Four of these posts hold a robot's plastic covers at their height above the chassis, and each also clamps the sheet-metal foot of a wheel arch. Measured from the chassis pad: the pad has an M8 thread 14 mm deep; the arch's foot, 2.66 mm thick with a 9 mm hole, lies on it; the covers rest at 157.5 mm and are held by an M5 screw that reaches 9.5 to 13 mm below that. At about 153 mm the post passes through a 16.4 mm hole in the arch's top flange, which is 2.66 mm thick and slopes by 10 degrees, and should keep the arch from leaning. The covers come off for service. With 1,500 robots a year, that makes 6,000 posts.

The post is screwed down by hand and must not turn when a cover screw is loosened, so it needs flats for a spanner. Hexagon bar has them already: 12.7 mm across flats, in 6061-T6, turned only at the ends. Over its corners it measures 14.7 mm. The flange's slope narrows the 16.4 mm hole to 15.7 mm for an upright post, so it passes with at least 0.5 mm on each side and stays the arch.

The hexagon is 154.8 mm long, the covers' height less the arch's foot. Below it is an M8 stud of 12 mm. Through 2.66 mm of sheet it reaches 9.3 mm into the pad and stops short of the thread's end. A 2 mm relief under the shoulder lets the post seat flat on the sheet.

The head has an M5 thread 15 mm deep. The longest screw reaches 13 mm, so it never bottoms before the cover is tight.

CAD program (build123d, mm):

```python
"""Long post. z = 0 is its shoulder, which lies on the arch's foot, 2.66 above the chassis pad."""

import math
from build123d import *

def tan(angle):
    return math.tan(math.radians(angle))


WALL = 3.5
REAR_BAND_TOP = 206
THICK = 2.66
PITCH = {3: 0.5, 4: 0.7, 5: 0.8, 6: 1, 8: 1.25, 10: 1.5, 12: 1.75, 16: 2}
CORE = {3: 2.5, 4: 3.3, 5: 4.2, 6: 5, 8: 6.8, 10: 8.5, 12: 10.2, 16: 14}
PAD = 45
POST_HEX = 12.7
POST_THREAD = 15
STUD_D = 8
STUD = 12
STUD_RELIEF = (6.3, 2)
LONG_POST = REAR_BAND_TOP - WALL - PAD - THICK


def outline(points, radius=0, grow=0):
    """A face with these corners, rounded and grown."""
    with BuildSketch() as face:
        with BuildLine():
            Polyline(points, close=True)
        make_face()
        if grow:
            offset(amount=grow, kind=Kind.INTERSECTION)
        if radius:
            fillet(face.vertices(), radius)
    shape = face.sketch.face()
    return shape if shape.normal_at().Z > 0 else -shape


def level(z):
    return Plane.XY.offset(z)


def cut(*tools):
    add(list(tools), mode=Mode.SUBTRACT)


def turned(profile):
    """A solid of revolution about Z, from (radius, z) corners."""
    with BuildPart() as solid:
        revolve(Plane.XZ * outline(profile), Axis.Z)
    return solid.part


def sunk(plane, points, profile):
    """A turned hollow at each point, its z = 0 on the plane."""
    tool = turned(profile)
    cut(*[plane.location * Pos(*p) * tool for p in points])


def tapped(plane, points, d, depth):
    """Blind threads, each with the tap drill's run-on and point."""
    core, end = CORE[d] / 2, depth + 1.6 * PITCH[d]
    sunk(plane, points, [(0, 0.5), (d / 2, 0.5), (d / 2, -depth), (core, -depth), (core, -end), (0, -end - core * tan(31))])


STUD_PROFILE = [(0, 0), (STUD_RELIEF[0] / 2, 0), (STUD_RELIEF[0] / 2, -STUD_RELIEF[1]), (STUD_D / 2, -STUD_RELIEF[1]), (STUD_D / 2, 0.8 - STUD), (STUD_D / 2 - 0.8, -STUD), (0, -STUD)]
length = LONG_POST

with BuildPart() as post:
    with BuildSketch():
        RegularPolygon(POST_HEX / 2, 6, major_radius=False)
    extrude(amount=length)
    add(turned(STUD_PROFILE))
    tapped(level(length), [(0, 0)], 5, POST_THREAD)

result = post.part
```
